Rear half of an air-driven rotary actuator's pressure housing; 6,000 a year. Datum: split face and shaft axis, x across the ports' side (-x).

The chamber is 54 mm in bore, its floor 21 mm up; the seals of vane and stoppers press on both and on the 2.5 mm corner radius between them. Behind the floor come an O-ring 21 x 2 on a 21 mm shaft land, then a 12 x 21 x 5 bearing from 27 mm, carrying 116 N radially and 196 N outward. The 12 mm shaft leaves through a rear face at 34 mm, with a 25 x 3 mm register and M6 threads on a 50 mm circle, none between the ports.

Rc 1/8 ports: rear face at (-21, ±9); -x side at y -7, height 8. M5 stopper bolts: height 8, y 6 on -x, y -6 on +x. Stopper pegs, 4 x 2 mm: (19.5, 4.4), (-19.5, -4.4).

Four M5 screws on a 55 mm square join the front half; 3 mm dowels at (22.3, -24.8), (-22.3, 24.8); joint ring 58.8 mm mean diameter. M6 through bolts: 66 x 34. Air: 1.0 MPa, proof 1.5.

This shape, pressure-tight at 6,000 a year, suits die casting in A380, then boring and tapping. Machining opens pores that would leak, so the body is impregnated with resin afterwards. The outside has 1 degree of draft.

The seal bore is 21.2 mm, so the bearing passes through it from the chamber and stops on a shoulder. The floor is then one turned face without a seam, and outward thrust goes into solid metal. The seat is 0.01 mm under the ring's size.

Corner recesses 9 mm deep seat the M5 heads on 14 mm of column. Pockets in the split face start at about 31.7 mm radius, outside the joint ring, and leave the chamber a wall of some 4.7 mm.

The boss has 9 mm pockets too, but only small round ones near the ports. The ports still have just 2.3 mm to the boss's rim, so fittings need a torque limit. The peg holes are flat-bottomed and 2.5 mm deep, which leaves 1.5 mm under the deepest pockets. Each bolt hole has a 9.2 mm recess that centres a seal washer.

The model, in CadQuery:

```python
"""Body B. Short-shaft half: the screw heads seat in its recesses, and the working ports open in its boss."""

from math import cos, radians, sin, tan
import cadquery as cq

BLOCK_W = 67
CORNER_R = 6
BLOCK_A, BLOCK_B = 25, 23
OVER_PADS, PAD_W = 78, 46
PAD_EDGE_R, EDGE_R = 1.2, 0.6
DRAFT, DEEP_DRAFT, CORE_DRAFT = 1, 1.5, 3
BOSS_D, BOSS_H = 60, 11
PILOT_D, PILOT_H = 25, 3  # centring pilot, h9
CHAMFER, LEAD_IN = 0.5, 0.3
RECESS_R, RECESS_DEPTH, RECESS_DRAFT = 7.2, 9, 2
NOTCH_W, NOTCH_IN, NOTCH_DEPTH, NOTCH_DRAFT = 15.5, 8.2, 6, 5
POCKET_AT, POCKET_L, POCKET_W, POCKET_DEPTH = 21.2, 10, 13, 9  # cores in the boss faces
PORT_CORES = [(-11, 13.5, 5.6), (-18.3, 18.6, 3.4), (-15.7, 0, 4.4), (-26, 0, 3.8)]  # x, y each way, and diameter; 3.3 or more from the ports' threads
CORNER_CORE, ROUND_CORE = [(9.5, 31.6), (19.3, 25.3), (19.3, 31.6)], (26.6, 21, 4.4)  # an outline; x, y and diameter
PAD_CORE, CORE_ROOF = (34.3, 6.6, 5, 8.8), 3  # x, y and sizes; metal left over a core
CAST_R = 0.8
SCREW_PITCH = BLOCK_W - 2 * CORNER_R
SCREW_HOLE = 5.5
MOUNT_X, MOUNT_Y, MOUNT_D = 66, 34, 6.5  # through mounting for M6, each hole in a solid column
FACE_PCD, FACE_HOLES, FACE_THREAD = 50, 6, 9  # M6 x 1 in both boss faces, but none between the working ports
DOWEL_X = 22.3
DOWEL_Y = 24.8
DOWEL_DEPTH = 5.5
DOWEL_FREE = 3.03
DOWEL_DRILL = 2.8
BORE_D, CHAMBER_L = 54, 44  # for 11.8 N m at 0.5 MPa after the seals' drag
FLOOR_R = 2.5
END_WALL = (BLOCK_A + BLOCK_B - CHAMBER_L) / 2 + BOSS_H
BEARING_D = 21
BEARING_W = 5
BEARING_PRESS = 0.01  # a light press fit, which leaves the balls their play; the bearing goes in through the seal bore and stops on a shoulder
RELIEF_D, RELIEF_DEPTH, SHAFT_HOLE = 18.6, 0.5, 12.6
SEAL_BORE_D, SEAL_BORE_L = BEARING_D + 0.2, 6  # between floor and bearing
GROOVE_AT = 1.2
GROOVE_W = 2.5
GROOVE_D = 24.3
PORT_D = 9.728
PORT_PITCH = 0.907
PORT_DRILL = 8.4
SIDE_PORT_THREAD, AXIAL_PORT_THREAD, ORIFICE_D = 8.8, 7.5, 3
PORT_Y, BOLT_Y, HOLE_Z = 7, 6, 9  # across the pad, and each way from the chamber's middle
AXIAL_X, AXIAL_Y = -21, 9  # working ports in the rear boss, for R 1/8 fittings of 6 mm tube, up to 13 over corners, at 3 to 5 N m
PAD_THROUGH = 16
BOLT_BORE_D = 11
BOLT_BORE_DEPTH = 5.5
SEAL_RECESS_D, SEAL_RECESS_DEPTH = 9.2, 7.3  # centres the 9 mm seal washer on the bolt hole within 0.1
PITCH = {6: 1, PORT_D: PORT_PITCH}
TAP_DRILL = {6: 5, PORT_D: PORT_DRILL}
DRILL_POINT, TAP_RUN_OUT = 140, 1.6  # degrees; pitches of drilled hole under a thread
PEG_X = 19.5
PEG_Y = 4.4
PEG_HOLE_D, PEG_HOLE_DEPTH = 4.2, 2.5  # flat-bottomed, to leave a pressure wall under the bosses' cores


def slope(angle):
    return tan(radians(angle))


def polar(r, angle):
    return r * cos(radians(angle)), r * sin(radians(angle))


def corners(x, y):
    return [(x / 2, y / 2), (-x / 2, y / 2), (-x / 2, -y / 2), (x / 2, -y / 2)]


SCREW_SPOTS = corners(SCREW_PITCH, SCREW_PITCH)
MOUNT_SPOTS = corners(MOUNT_X, MOUNT_Y)
FACE_SPOTS = [polar(FACE_PCD / 2, k * 360 / FACE_HOLES) for k in range(FACE_HOLES)]
REAR_FACE_SPOTS = [spot for k, spot in enumerate(FACE_SPOTS) if 2 * k != FACE_HOLES]
DOWEL_SPOTS_B = [(DOWEL_X, -DOWEL_Y), (-DOWEL_X, DOWEL_Y)]
PEG_SPOTS = [(PEG_X, PEG_Y), (-PEG_X, -PEG_Y)]
AXIAL_SPOTS = [(AXIAL_X, AXIAL_Y), (AXIAL_X, -AXIAL_Y)]

# heights above the split face
SEAT = BLOCK_B - RECESS_DEPTH
FACE = BLOCK_B + BOSS_H
TOP = FACE + PILOT_H
FLOOR = FACE - END_WALL
PAD_HOLES_Z = FLOOR - CHAMBER_L / 2 + HOLE_Z


def turned(*points):
    """A closed outline of (radius, z), revolved about z."""
    return cq.Workplane("XZ").polyline(points).close().revolve(360, (0, 0, 0), (0, 1, 0))


def rounded(length, width, radius):
    return cq.Sketch().rect(length, width).vertices().fillet(radius)


def point_length(d):
    return d / 2 / slope(DRILL_POINT / 2)


def drilled(d, depth, mouth=LEAD_IN, flat=False):
    """A drilled hole with a chamfered mouth at z = 0, going down."""
    top = [(d / 2 + mouth, 0), (d / 2, -mouth)] if mouth else [(d / 2, 0)]
    point = 0 if flat else point_length(d)
    return turned((0, 0), *top, (d / 2, -depth), (0, -depth - point))


def tapped(d, depth):
    """A tapped hole with its tap drill's run-out, going down from z = 0."""
    core, bottom = TAP_DRILL[d], depth + TAP_RUN_OUT * PITCH[d]
    return turned((0, 0), (d / 2 + LEAD_IN, 0), (d / 2, -LEAD_IN), (d / 2, -depth), (core / 2, -depth),
                  (core / 2, -bottom), (0, -bottom - point_length(core)))


def cored(length, width, radius, depth, angle, floor=CAST_R):
    """A cast or moulded pocket with draft and a rounded floor, going down from z = 0."""
    return (
        cq.Workplane("XY")
        .placeSketch(rounded(length, width, radius))
        .extrude(-depth, taper=angle)
        .faces("<Z").edges().fillet(floor)
    )


def cored_round(d, depth):
    """A round cast pocket, going down from z = 0."""
    cone = cq.Solid.makeCone(d / 2, d / 2 - depth * slope(CORE_DRAFT), depth, cq.Vector(0, 0, 0), cq.Vector(0, 0, -1))
    return cq.Workplane(obj=cone).faces("<Z").edges().fillet(CAST_R)


def cored_outline(outline, depth):
    """A deep cast pocket of any outline, going up from z = 0."""
    return (
        cq.Workplane("XY")
        .placeSketch(cq.Sketch().polygon([*outline, outline[0]]).vertices().fillet(1.7))
        .extrude(depth, taper=DEEP_DRAFT)
        .faces(">Z").edges().fillet(CAST_R)
    )


def from_above(spots, z):
    return [cq.Location((x, y, z)) for x, y in spots]


def from_below(spots, z=0):
    return [cq.Location((x, y, z), (1, 0, 0), 180) for x, y in spots]


def on_pad(side, y, z, x=OVER_PADS / 2):
    """A place on the pad at +x or -x, its z pointing out of the pad."""
    return cq.Location((side * x, y, z), (0, 1, 0), side * 90)


def placed(tool, places):
    """Copies of a tool, one at each place."""
    return cq.Workplane("XY").newObject([tool.val().moved(place) for place in places])


# The square block as it leaves the die: two pads, four corner recesses, two notches.
block = (
    cq.Workplane("XY")
    .placeSketch(rounded(BLOCK_W, BLOCK_W, CORNER_R))
    .extrude(BLOCK_B, taper=DRAFT)
    .cut(
        cq.Workplane("XY", origin=(0, 0, SEAT))
        .rarray(SCREW_PITCH + 2 * CORNER_R, 1, 2, 1)
        .box(2 * CORNER_R, BLOCK_W, RECESS_DEPTH, centered=(True, True, False))
    )
    .union(
        cq.Workplane("XY")
        .placeSketch(rounded(OVER_PADS, PAD_W, PAD_EDGE_R))
        .extrude(BLOCK_B, taper=DRAFT)
    )
)
block = (
    block.edges()
    .filter(lambda e: abs(e.Center().z - SEAT / 2) < 0.1
            and abs(abs(e.Center().x) - BLOCK_W / 2) < 0.5 and abs(abs(e.Center().y) - PAD_W / 2) < 0.5)
    .fillet(PAD_EDGE_R)
)
block = (
    block.faces(">Z").edges()
    .filter(lambda e: abs(abs(e.Center().x) - SCREW_PITCH / 2) > 0.1)
    .fillet(EDGE_R)
)
block = (
    block
    .cut(placed(cored(2 * RECESS_R, 4 * RECESS_R, RECESS_R - 0.2, RECESS_DEPTH, RECESS_DRAFT),
                from_above(corners(SCREW_PITCH, SCREW_PITCH + 2 * RECESS_R), BLOCK_B)))
    .cut(placed(cored(2 * NOTCH_IN, NOTCH_W, 1.5, NOTCH_DEPTH, NOTCH_DRAFT, EDGE_R),
                from_above([(OVER_PADS / 2, 0), (-OVER_PADS / 2, 0)], BLOCK_B)))
)

# The turned outside, from the shaft hole to the block.
boss = turned(
    (0, TOP), (PILOT_D / 2 - CHAMFER, TOP), (PILOT_D / 2, TOP - CHAMFER), (PILOT_D / 2, FACE),
    (BOSS_D / 2 - CHAMFER, FACE), (BOSS_D / 2, FACE - CHAMFER), (BOSS_D / 2, BLOCK_B), (0, BLOCK_B),
)

# The bored inside: chamber, one unbroken floor, seal bore, bearing seat, relief for the inner ring, shaft hole.
seal, seat = SEAL_BORE_D / 2, (BEARING_D - BEARING_PRESS) / 2
mouth, shoulder = FLOOR + SEAL_BORE_L, FLOOR + SEAL_BORE_L + BEARING_W
bore = (
    cq.Workplane("XZ")
    .lineTo(BORE_D / 2, 0)
    .lineTo(BORE_D / 2, FLOOR - FLOOR_R)
    .tangentArcPoint((-FLOOR_R, FLOOR_R))
    .lineTo(seal + LEAD_IN, FLOOR)
    .lineTo(seal, FLOOR + LEAD_IN)
    .lineTo(seal, mouth - CHAMFER)
    .lineTo(seat, mouth)
    .lineTo(seat, shoulder)
    .lineTo(RELIEF_D / 2, shoulder)
    .lineTo(RELIEF_D / 2 - RELIEF_DEPTH, shoulder + RELIEF_DEPTH)
    .lineTo(SHAFT_HOLE / 2, shoulder + RELIEF_DEPTH)
    .lineTo(SHAFT_HOLE / 2, TOP)
    .lineTo(0, TOP)
    .close()
    .revolve(360, (0, 0, 0), (0, 1, 0))
)
groove = cq.Workplane("XY", origin=(0, 0, FLOOR + GROOVE_AT)).circle(GROOVE_D / 2).extrude(GROOVE_W)

body = block.union(boss).cut(bore).cut(groove)

# Face threads, mounting holes, dowels and pegs.
body = (
    body
    .cut(placed(tapped(6, FACE_THREAD), from_above(REAR_FACE_SPOTS, FACE)))
    .cut(placed(drilled(MOUNT_D, BLOCK_B + 1), from_above(MOUNT_SPOTS, BLOCK_B)))
    .cut(placed(drilled(DOWEL_FREE, DOWEL_DEPTH), from_below(DOWEL_SPOTS_B)))
    .cut(placed(drilled(DOWEL_DRILL, DOWEL_DEPTH + 1), from_below(DOWEL_SPOTS_B)))
    .cut(placed(drilled(PEG_HOLE_D, PEG_HOLE_DEPTH, flat=True), from_below(PEG_SPOTS, FLOOR)))
)

# A side port and two locking bolt holes.
side_port = [on_pad(-1, -PORT_Y, PAD_HOLES_Z)]
bolts = [on_pad(-1, BOLT_Y, PAD_HOLES_Z), on_pad(1, -BOLT_Y, PAD_HOLES_Z)]
body = (
    body
    .cut(placed(tapped(PORT_D, SIDE_PORT_THREAD), side_port))
    .cut(placed(drilled(ORIFICE_D, PAD_THROUGH), side_port))
    .cut(placed(drilled(BOLT_BORE_D, BOLT_BORE_DEPTH, 0), bolts))
    .cut(placed(cq.Workplane("XY").circle(SEAL_RECESS_D / 2).extrude(-SEAL_RECESS_DEPTH), bolts))
    .cut(placed(drilled(SCREW_HOLE, PAD_THROUGH), bolts))
)

# Pockets between the face threads; small round ones leave the axial ports a thick wall.
angles = [(k + 0.5) * 360 / FACE_HOLES for k in range(FACE_HOLES)]
body = body.cut(placed(
    cored(POCKET_L, POCKET_W, 3, POCKET_DEPTH, CORE_DRAFT),
    [cq.Location((0, 0, 0), (0, 0, 1), angle) * cq.Location((POCKET_AT, 0, FACE)) for angle in angles if abs(angle - 180) > 60],
))
for x, y, d in PORT_CORES:
    body = body.cut(placed(cored_round(d, POCKET_DEPTH - 1), from_above([(x, across) for across in sorted({y, -y})], FACE)))

# Pockets outside the joint ring, which leave the chamber an even wall: two at each corner and one behind each pad.
corner_cores = (
    cored_outline(CORNER_CORE, BLOCK_B - 2 * CORE_ROOF)
    .union(placed(cored_round(ROUND_CORE[2], BLOCK_B - RECESS_DEPTH - CORE_ROOF), from_below([ROUND_CORE[:2]])))
    .mirror("XZ", union=True)
    .mirror("YZ", union=True)
)
x, y, length, width = PAD_CORE
body = (
    body
    .cut(corner_cores)
    .cut(placed(cored(length, width, 2, BLOCK_B - NOTCH_DEPTH - CORE_ROOF, CORE_DRAFT), from_below([(x, y)])))
    .cut(placed(cored(length, 3.6, 1.6, PAD_HOLES_Z - BOLT_BORE_D / 2, CORE_DRAFT),
                from_below([(-x, (BOLT_Y - PORT_Y) / 2)])))
)

# Screw holes and working ports.
body = (
    body
    .cut(placed(drilled(SCREW_HOLE, BLOCK_B - RECESS_DEPTH + 1), from_below(SCREW_SPOTS)))
    .cut(placed(tapped(PORT_D, AXIAL_PORT_THREAD), from_above(AXIAL_SPOTS, FACE)))
    .cut(placed(drilled(ORIFICE_D, END_WALL + 0.5), from_above(AXIAL_SPOTS, FACE)))
)

result = body
```
